Two upright rods guide the carriage that lowers a temperature probe into a test cup.

- The rods stand 28 mm apart between two level flanges, 114.5 mm apart and 3 mm thick, with 4.5 mm holes.
- Fixing is by M4 × 12 screws through the flanges. At the lower end the screw also passes 3.5 mm of floor and front plate.
- The carriage runs on sintered bronze bushes of 8 mm bore, two on each rod, 45 mm apart, over a stroke of 57 mm.
- The moving parts weigh about 4 N, acting at most 152 mm ahead of the rods and 54 mm to one side of their middle, 161 mm away in all.
- The carriage sinks by its own weight, so it must slide freely.
- About 4,000 strokes a year, with oil vapour about.
- 240 rods a year.

Free sliding matters more here than strength. The overhung weight presses the bushes with 4 × 161 / 45 = 14.3 N, shared by two rods, which hardly stresses an 8 mm bar. A smooth, hard surface keeps friction low against bronze, so the rod is hardened shaft steel, turned at its ends and ground to 7.96 mm. That leaves 0.04 mm in the bushes.

The length is 114.5 mm, so the rods also set the distance between the flanges when the screws are tightened. Each end is tapped M4. The upper screw enters 9 mm and the lower 5.5 mm; both threads are 11 mm deep, so no screw bottoms and the rod fits either way up. The wall around the thread is 2 mm, which a much thinner rod would not leave.

Chamfers of 0.5 mm let the ends enter the bushes without scraping them.

The model, in build123d:

```python
"""Guide rod."""

from build123d import *

UP = (0, 0, 1)
DOWN = (0, 0, -1)
PITCH = {2: 0.4, 3: 0.5, 4: 0.7}  # metric coarse
LEAD_IN = 0.5
SHEET = 1.5
FLOOR = 15  # underside of the chassis, the height of the feet
FLOOR_TOP = FLOOR + SHEET
ROD_D = 7.96
FRAME_T = 3
FRAME_TOP = 137
ROD_L = FRAME_TOP - FLOOR_TOP - 2 * FRAME_T


def facing(point, way):
    """A place whose z axis points that way."""
    return Location(Plane(point, z_dir=way))


def pegs(d, length, points, way=UP, mode=Mode.ADD):
    """Cylinders that start at the points and run that way."""
    with Locations(*[facing(p, way) for p in points]):
        Cylinder(d / 2, length, align=(Align.CENTER, Align.CENTER, Align.MIN), mode=mode)


def holes(d, depth, points, way=DOWN):
    pegs(d, depth, points, way, Mode.SUBTRACT)


def drilled(d, depth, points, way=DOWN):
    """Blind holes that end in the point of a 118 degree drill."""
    holes(d, depth, points, way)
    with Locations(*[facing(Vector(p) + Vector(way) * depth, way) for p in points]):
        Cone(d / 2, 0, 0.3 * d, align=(Align.CENTER, Align.CENTER, Align.MIN), mode=Mode.SUBTRACT)


def tapped(size, depth, points, way=DOWN):
    """Blind threads, drilled three pitches deeper."""
    drilled(size - PITCH[size], depth + 3 * PITCH[size], points, way)
    holes(size, depth, points, way)


def half_section(points, corners=()):
    """Sketch of a turned piece from (radius, z) points; corners are (point, radius)."""
    with BuildSketch(Plane.XZ) as sketch:
        Polygon(*points, align=None)
        for point, radius in corners:
            fillet(sketch.vertices().sort_by_distance((*point, 0))[0], radius)
    return sketch.sketch


def rod_profile(d, length):
    """A round bar with both ends chamfered."""
    return [(0, 0), (d / 2 - LEAD_IN, 0), (d / 2, LEAD_IN), (d / 2, length - LEAD_IN), (d / 2 - LEAD_IN, length), (0, length)]


ROD_THREAD = 11

with BuildPart() as part:
    revolve(half_section(rod_profile(ROD_D, ROD_L)), Axis.Z)
    tapped(4, ROD_THREAD, [(0, 0, ROD_L)])
    tapped(4, ROD_THREAD, [(0, 0, 0)], UP)

result = part.part
```
